Splashes must not run behind a bath spout where it meets the tiles. Design the seal for that joint. It has to cope with joints and tiles that are up to 1 mm uneven, and a plumber presses the spout to the wall by hand, so it must stay soft.

The spout's flat back touches the tiles. Measured from that face, the back has an oblong groove 3.7 mm deep and 6.6 mm wide, with outside dimensions of 115.6 × 56.6 mm and outer corners of 8.8 mm radius. At the middle of the lower run a drain 10 mm wide crosses the groove. Water that does get behind must leave there, so that a leak shows.

The seal should stay in the groove while the spout is lifted into place. Conditions are damp and soapy, with warm metal. One per spout, 20,000 a year.

Hand pressure rules out solid rubber, and a damp joint rules out open foam. I choose closed-cell EPDM foam, cut by a steel-rule die in one stroke.

The sheet is 6 mm thick, so it stands 2.3 mm out of the groove, and a flat wall squeezes it by 38%. Over a 1 mm hollow it still has 1.3 mm of squeeze, or 22%.

The frame measures 116 × 57 mm with a web 7 mm wide. That is 0.4 mm wider than the groove, so it grips without glue. The web is also wider than the sheet is thick, which keeps it upright when cut and pressed.

A 24 mm gap in the lower run leaves the 10 mm drain open, with 7 mm to spare on each side.

CAD program (CadQuery, mm):

```python
"""Wall seal."""

import cadquery as cq

SEAL_L, SEAL_H, SEAL_R, SEAL_W, SEAL_T, SEAL_GAP = 116, 57, 9, 7, 6, 24  # drawn free: it stands 2.3 proud, and the wall squeezes it by 38%


def rounded_plate(inset=0):
    return (
        cq.Workplane("XY")
        .rect(SEAL_L - 2 * inset, SEAL_H - 2 * inset)
        .extrude(SEAL_T)
        .edges("|Z")
        .fillet(SEAL_R - inset)
    )


gap = cq.Workplane("XY").center(0, -SEAL_H / 2).rect(SEAL_GAP, SEAL_H).extrude(SEAL_T)

seal = rounded_plate().cut(rounded_plate(SEAL_W)).cut(gap)

result = seal
```
